This cover closes the underside of a splash-proof steering servo, below its circuit board. Datum: underside, middle of the case, x toward the lead.
- Meets a 40 × 20 mm metal case at z 6.5. The case's opening has a bay from x -6 to 18.5, 17 wide, with metal to a 2.3 radius round the screws.
- Gasket on that seam: cord 0.52 wide, 1 high, centre line 38.2 × 18.2.
- Four 1.8 mm screws at ±17.4, ±7.4; heads 3.4 × 1.3, bearing at z 1.4, each with a 1.8 × 0.6 O-ring.
- Board underside at z 2.2, 14 wide, x -16 to 13.8, its corners at x -16 cut away to a 3.4 radius round the screws; solder points reach z 1.7. It must not be pushed at the lead end.
- Foam pad, 10 × 7.5 × 1, backs the board at x -10.2.
- Lead grommet at x 20, centred at z 4.5, its soft neck 7.6 wide at the seam, to be squeezed 0.3 a side. The gasket's groove runs on across the neck.
- Channel 20.5 wide, posts 40.5 apart.
- 50,000 a year.

The cover must clamp a gasket, hold a board without straining it and seal four screws, so nearly every face has a job. Moulding in PA6-GF30 makes them all in one shot.

The floor is 1.2 mm thick and the rim 1.7, wide enough for a groove 0.8 wide. At 0.75 deep, the groove squeezes the 1 mm cord by 25%. Four guides rise 1.2 mm into the corners of the case's bay and line the two up.

A raised seat of 0.3 mm puts the foam's top at z 2.5, so it is pressed 0.3 against the board. The ledges at the lead end stop at z 1.7, which leaves 0.5 under the board. Ribs beside it leave 0.2 each side.

Each O-ring sits in a 2.75 mm recess. Round a 1.8 mm shank that leaves 0.475 for a 0.6 cord, a squeeze of 21%. The grommet's notch opens at the seam, 7 wide and 3.5 deep, so the lead drops in sideways.

CAD program (FreeCAD, mm):

```python
"""Bottom cover."""

import FreeCAD as App
import Part
from FreeCAD import Vector
import math

CASE_L = 40
CASE_W = 20
CASE_R = 1
BOTTOM_H = 6.5
MIDDLE_H = 15.2
Z_MIDDLE = BOTTOM_H
Z_DECK = Z_MIDDLE + MIDDLE_H
DRAFT, FINE_DRAFT = 1, 0.6
LEAD_IN = 0.3
ROOT_R = 0.4
SCREW_X, SCREW_Y, SCREW_HOLE = 17.4, 7.4, 2  # corner screws
CORNERS = [(i * SCREW_X, j * SCREW_Y) for i in (1, -1) for j in (1, -1)]
SEAL_L, SEAL_W, SEAL_R = 38.2, 18.2, 1.4  # centre line of the seam gaskets
GROOVE_W = 0.8
GROOVE_DEPTH = 0.75
FAST_BACKLASH = 0.08
SLOW_BACKLASH = 0.04
MOTOR_PINION, WHEEL_1 = (0.3, 9, 0.35, 0.95, FAST_BACKLASH), (0.3, 51, -0.35, 0.9, FAST_BACKLASH)
PINION_3, OUTPUT_WHEEL = (0.7, 9, 0.3, 1, SLOW_BACKLASH), (0.7, 23, -0.3, 0.85, SLOW_BACKLASH)  # gears, module and teeth first; their centre distances place the motor
OUTPUT_X = 10
CENTRE_X = OUTPUT_X - PINION_3[0] * (PINION_3[1] + OUTPUT_WHEEL[1]) / 2
MOTOR_X = CENTRE_X - MOTOR_PINION[0] * (MOTOR_PINION[1] + WHEEL_1[1]) / 2
SPIGOT_H, SPIGOT_PLAY = 1.7, 0.15
MIDDLE_WALL = 1.5
BAY_X = -6
PORT_R = 2.3
BAND_H, BAND_STEP, BOTTOM_TAPER, BOTTOM_EDGE = 1.5, 0.15, 3, 0.3
RELIEF_R, RELIEF_H, RELIEF_DRAFT = 2.3, 0.8, 10
FLOOR_T, BOTTOM_RIM = 1.2, 1.7
LEDGE_R, LEDGE_X, LEDGE_Y, BOTTOM_POST_R = 3.2, 11, 5.4, 2
LEDGE_GAP = 0.5  # the motor and the soldered legs set the board's height, so the ledges stay clear of it
HEAD_SEAT_D, Z_HEAD_SEAT = 3.6, 1.4
RING_SEAT_D = 2.75
RING_SEAT_DEPTH = 0.75
GUIDE_L, GUIDE_T, GUIDE_H, GUIDE_RIB = 2, 1.1, 1.2, (3.2, 1.5)
NOTCH_W, NOTCH_DEPTH, NOTCH_DRAFT, NOTCH_R = 7, 3.5, 4, 0.8
FOAM_L = 10
FOAM_W = 7.5
FOAM_SEAT = 0.3
MOTOR_L = 17
Z_MOUNT = Z_DECK - SPIGOT_H
BOARD_W = 14
BOARD_T = 0.8
BOARD_R = 0.6
BOARD_PLAY = 0.2
Z_BOARD_TOP = Z_MOUNT - MOTOR_L
Z_BOARD = Z_BOARD_TOP - BOARD_T


def lean(height, angle):
    """How far a drafted side leans in over a height."""
    return height * math.tan(math.radians(angle))


def outline(corners):
    """A closed wire through (point, radius) corners, rounded where the radius is not 0."""
    spans = []
    for k, (p, r) in enumerate(corners):
        back = (corners[k - 1][0] - p).normalize()
        ahead = (corners[(k + 1) % len(corners)][0] - p).normalize()
        half = back.getAngle(ahead) / 2
        reach = r / math.tan(half)
        middle = p + (back + ahead).normalize() * (r / math.sin(half) - r)
        spans.append((p + back * reach, middle, p + ahead * reach))
    edges = []
    for k, (start, middle, end) in enumerate(spans):
        if corners[k][1] > 0:
            edges.append(Part.Arc(start, middle, end).toShape())
        edges.append(Part.LineSegment(end, spans[(k + 1) % len(spans)][0]).toShape())
    return Part.Wire(edges)


def rectangle(length, width, r, z, x=0, y=0):
    """A level rectangle centred on (x, y), its corners rounded to r."""
    return outline([(Vector(x + i * length / 2, y + j * width / 2, z), r)
                    for i, j in ((-1, -1), (1, -1), (1, 1), (-1, 1))])


def prism(wire, height):
    return Part.Face(wire).extrude(Vector(0, 0, height))


def drafted(start, end, end_r=0):
    """A body between two level outlines, its edges at the end rounded."""
    body = Part.makeLoft([start, end], True, True)
    if end_r:
        z = end.Vertexes[0].Z
        body = body.makeFillet(end_r, [e for e in body.Edges if abs(e.CenterOfMass.z - z) < 1e-4])
    return body


def corner_posts(r, z=0, inset=0):
    """The four corners of the case, each out to a radius r round its screw."""
    reach = 4 * r
    return [rectangle(reach - 2 * inset, reach - 2 * inset, r - inset, z, i * (SCREW_X + r), j * (SCREW_Y + r))
            for i in (1, -1) for j in (1, -1)]


def room(wall, post_r, z, inset=0):
    """The inside of a case piece at height z, between its walls and corner posts."""
    x, y = CASE_L / 2 - wall - inset, CASE_W / 2 - wall - inset
    post_r = post_r + inset
    post_x, post_y = SCREW_X - post_r, SCREW_Y - post_r
    r = 1.5 * ROOT_R - inset
    quarter = [(x, post_y, r), (post_x, post_y, post_r), (post_x, y, r)]
    corners = []
    for i, j in ((1, 1), (-1, 1), (-1, -1), (1, -1)):
        for cx, cy, cr in (quarter if i == j else quarter[::-1]):
            corners.append((Vector(i * cx, j * cy, z), cr))
    return outline(corners)


def gasket_groove(z):
    outer = prism(rectangle(SEAL_L + GROOVE_W, SEAL_W + GROOVE_W, SEAL_R + GROOVE_W / 2, z), -GROOVE_DEPTH)
    inner = prism(rectangle(SEAL_L - GROOVE_W, SEAL_W - GROOVE_W, SEAL_R - GROOVE_W / 2, z), -GROOVE_DEPTH)
    return outer.cut(inner)


def notch_section(x):
    """The lead's notch in the bottom cover, seen along x, down from the seam."""
    top, foot = NOTCH_W / 2, NOTCH_W / 2 - lean(NOTCH_DEPTH, NOTCH_DRAFT)
    return outline([(Vector(x, -foot, BOTTOM_H - NOTCH_DEPTH), NOTCH_R),
                    (Vector(x, foot, BOTTOM_H - NOTCH_DEPTH), NOTCH_R),
                    (Vector(x, top, BOTTOM_H), 0),
                    (Vector(x, -top, BOTTOM_H), 0)])


def guide(x, y):
    """A slot-shaped guide on the seam, with a lead-in round its top."""
    r, half = GUIDE_T / 2, (GUIDE_L - GUIDE_T) / 2
    z = BOTTOM_H
    slot = Part.Wire([
        Part.LineSegment(Vector(x - half, y - r, z), Vector(x + half, y - r, z)).toShape(),
        Part.Arc(Vector(x + half, y - r, z), Vector(x + half + r, y, z), Vector(x + half, y + r, z)).toShape(),
        Part.LineSegment(Vector(x + half, y + r, z), Vector(x - half, y + r, z)).toShape(),
        Part.Arc(Vector(x - half, y + r, z), Vector(x - half - r, y, z), Vector(x - half, y - r, z)).toShape(),
    ])
    body = prism(slot, GUIDE_H)
    return body.makeChamfer(LEAD_IN, [e for e in body.Edges if abs(e.CenterOfMass.z - z - GUIDE_H) < 1e-4])


band_foot = BOTTOM_H - BAND_H
guide_y = CASE_W / 2 - MIDDLE_WALL - SPIGOT_PLAY - GUIDE_T / 2
guide_xs = (BAY_X + SPIGOT_PLAY + GUIDE_L / 2, SCREW_X - PORT_R - SPIGOT_PLAY - GUIDE_L / 2)

# tapered tray under a plain band, its corners relieved for the screw heads
waist_l, waist_w, waist_r = CASE_L - 2 * BAND_STEP, CASE_W - 2 * BAND_STEP, CASE_R - BAND_STEP
inset = lean(band_foot, BOTTOM_TAPER)
tray = drafted(rectangle(waist_l, waist_w, waist_r, band_foot),
               rectangle(waist_l - 2 * inset, waist_w - 2 * inset, waist_r - inset, 0), BOTTOM_EDGE)
band = prism(rectangle(CASE_L, CASE_W, CASE_R, band_foot), BAND_H)
cover = tray.fuse(band).removeSplitter()
reliefs = [drafted(start, end) for start, end in zip(
    corner_posts(RELIEF_R), corner_posts(RELIEF_R, RELIEF_H, lean(RELIEF_H, RELIEF_DRAFT)))]
cover = cover.cut(reliefs)

# room for the board, which lies on the pad under the motor and over two ledges at the lead's end
pocket = drafted(room(BOTTOM_RIM, BOTTOM_POST_R, BOTTOM_H),
                 room(BOTTOM_RIM, BOTTOM_POST_R, FLOOR_T, lean(BOTTOM_H - FLOOR_T, DRAFT)), ROOT_R)
pocket = pocket.cut([prism(post, Z_BOARD) for post in corner_posts(LEDGE_R)])
ledges = [prism(rectangle(2 * (SCREW_X - LEDGE_X), CASE_W / 2, BOARD_R, 0, SCREW_X, side * (LEDGE_Y + CASE_W / 4)),
                Z_BOARD - LEDGE_GAP) for side in (1, -1)]
pocket = pocket.cut(ledges)
cover = cover.cut(pocket)
foam_seat = Part.makeBox(FOAM_L, FOAM_W, FOAM_SEAT, Vector(MOTOR_X - FOAM_L / 2, -FOAM_W / 2, FLOOR_T))

# guides that enter the corners of the middle case, on ribs that keep the board in line
guides = [guide(x, side * guide_y) for x in guide_xs for side in (1, -1)]
rib_y = BOARD_W / 2 + BOARD_PLAY + GUIDE_RIB[1] / 2
inset = lean(BOTTOM_H - FLOOR_T, FINE_DRAFT)
ribs = [drafted(rectangle(GUIDE_RIB[0], GUIDE_RIB[1], 0, FLOOR_T, x, side * rib_y),
                rectangle(GUIDE_RIB[0] - 2 * inset, GUIDE_RIB[1] - 2 * inset, 0, BOTTOM_H, x, side * rib_y))
        for x in guide_xs for side in (1, -1)]
cover = cover.multiFuse([foam_seat] + ribs + guides).removeSplitter()
cover = cover.cut(gasket_groove(BOTTOM_H))

# notch for the grommet
cover = cover.cut(Part.Face(notch_section(CASE_L / 2)).extrude(Vector(-2 * BOTTOM_RIM, 0, 0)))

# head seats, O-ring recesses and screw holes
ring_top = Z_HEAD_SEAT + RING_SEAT_DEPTH
for x, y in CORNERS:
    cover = cover.cut(Part.makeCylinder(HEAD_SEAT_D / 2, Z_HEAD_SEAT, Vector(x, y, 0)))
    cover = cover.cut(Part.makeCylinder(RING_SEAT_D / 2, ring_top, Vector(x, y, 0)))
    cover = cover.cut(Part.makeCone(SCREW_HOLE / 2, SCREW_HOLE / 2 + lean(BOTTOM_H - ring_top, FINE_DRAFT),
                                    BOTTOM_H - ring_top, Vector(x, y, ring_top)))

result = cover.removeSplitter()
Part.show(result)
```
